- Rear half of a split collar that holds two air tubes on a robot's upper arm.
- Datum: the arm's axis, with "back" as zero angle. The arm is round there, 86 mm across, painted.
- The front half has M3 threads 46.8 mm to either side of the axis. Its face stops 1.25 mm short of the middle plane.
- Two soft 4 mm tubes lie side by side against the arm, 20° round from the back toward the elbow's inner side. Going up, they lean 25° to that same side, which makes their loop stand behind the elbow.
- The tubes' free loop tugs with a few newtons as the arm swings. They must not creep, nor be pinched shut.
- Staff wipe the arm and brush past it: no sharp edges, no proud screw heads.
- 400 a year.

Four hundred small half-rings don't pay for a mould or die, so I mill them from 6061 plate, 10 mm thick, and anodise them.

The bore has the arm's own 43 mm radius, but the half stops 1.25 mm before the middle plane. With the front half that leaves a 2.5 mm slit, so the screws pull the collar onto the arm before the halves meet.

The tubes' notch is 7.6 mm wide for two 4 mm tubes. The 0.4 mm of squeeze holds them sideways, and the 5.2 mm depth leaves them open. It is cut at the 20° position and the 25° lean. The ring is 8.5 mm thick, so about 3 mm remains over the notch, and 1.9 mm at its chamfered mouths.

The M3 heads sit in 6 mm wells that open outward, where a cutter and a key both reach. Under each head 7 mm of metal is clamped. The outline is chamfered 0.6 mm on both faces for hands and cloths. That alone would leave sharp edges in three places. The edges that run along the arm at the half's two ends, beside the slit, are rounded to 1 mm, which leaves room for the chamfer to run round them. The lean would make one side of each notch mouth a 65° edge against the soft tubes, so a 0.6 mm chamfer goes round both mouths too. It leaves 110° there, and the notch's sides still hold the tubes over 8.5 of the 10 mm. The wells' rims lie on the curved outside, where neither chamfer reaches. The drawing has them broken 0.3 mm by hand, and the edges of the notch's mouths smoothed in the same go, before anodising.

CAD program (CadQuery, mm):

```python
"""Arm clamp back."""

import math

import cadquery as cq

CLEAR = {2: 2.4, 3: 3.4, 4: 4.5, 5: 5.5, 6: 6.6, 8: 9}
COUNTERBORE = {2: 5, 3: 6, 4: 7.5, 5: 9.5, 6: 11}
ARM_WAIST_R = 43
CLAMP_WIDTH, CLAMP_WALL, CLAMP_SLIT, CLAMP_GRIP, CLAMP_SCREW_OUT, HOSE_NOTCH = 10, 8.5, 2.5, 7, 3.8, (7.6, 5.2)
ARM_NOTCH = (-20, 25)  # round from the arm's back, and its slant, which stands the tubes' loop behind the elbow
EDGE_BREAK = 0.6  # chamfer along the outline and round the notch's mouths, on both faces
CLAMP_CORNER = 1  # radius of the edges beside the slit; the chamfer runs round it, so it must be the larger


def at_notch(tool, turn):
    """Turns a tool about y and sets it at the notch's place in the clamp."""
    return (
        tool.rotate((0, 0, 0), (0, 1, 0), turn)
        .translate((0, ARM_WAIST_R, 0))
        .rotate((0, 0, 0), (0, 0, 1), ARM_NOTCH[0])
    )


def notch_mouth():
    """What the chamfer takes off round the slanted notch's mouth in the upper face."""
    lean, face = math.radians(ARM_NOTCH[1]), CLAMP_WIDTH / 2
    sections = []
    for out in (-2, 1):  # from inside the notch to clear of the face
        wider = EDGE_BREAK + out
        section = (
            cq.Sketch()
            .rect(HOSE_NOTCH[0] / math.cos(lean) + 2 * wider, 2 * (HOSE_NOTCH[1] + wider))
            .vertices()
            .fillet(2.2 + wider)
        )
        sections.append(section.moved(cq.Location((face * math.tan(lean), 0, face + out))))
    return cq.Workplane("XY").placeSketch(*sections).loft()


r = ARM_WAIST_R

upper_half = (
    cq.Workplane("XY")
    .box(4 * r, 2 * r, 2 * CLAMP_WIDTH, centered=(True, False, True))
    .translate((0, CLAMP_SLIT / 2, 0))
)
part = (
    cq.Workplane("XY")
    .circle(r + CLAMP_WALL)
    .circle(r)
    .extrude(CLAMP_WIDTH / 2, both=True)
    .intersect(upper_half)
    .edges("|Z")
    .fillet(CLAMP_CORNER)
    .faces("|Z")
    .edges()
    .chamfer(EDGE_BREAK)
)

slanted_notch = (
    cq.Workplane("XY")
    .box(HOSE_NOTCH[0], 2 * HOSE_NOTCH[1], 2 * CLAMP_WIDTH)
    .edges("|Z")
    .fillet(2.2)
)
part = part.cut(at_notch(slanted_notch, ARM_NOTCH[1]))
for turn in (0, 180):
    part = part.cut(at_notch(notch_mouth(), turn))

seat_y = CLAMP_SLIT / 2 + CLAMP_GRIP
wells = (
    cq.Workplane("ZX", origin=(0, seat_y, 0))
    .rarray(1, 2 * (r + CLAMP_SCREW_OUT) + CLAMP_WALL, 1, 2)
    .slot2D(CLAMP_WALL + COUNTERBORE[3], COUNTERBORE[3], 90)  # the heads' wells open outward; their rims are broken 0.3 by hand
    .extrude(r)
)
screws = (
    cq.Workplane("ZX", origin=(0, seat_y, 0))
    .rarray(1, 2 * (r + CLAMP_SCREW_OUT), 1, 2)
    .circle(CLEAR[3] / 2)
    .extrude(-(CLAMP_GRIP + 1))
)

result = part.cut(wells).cut(screws)
```
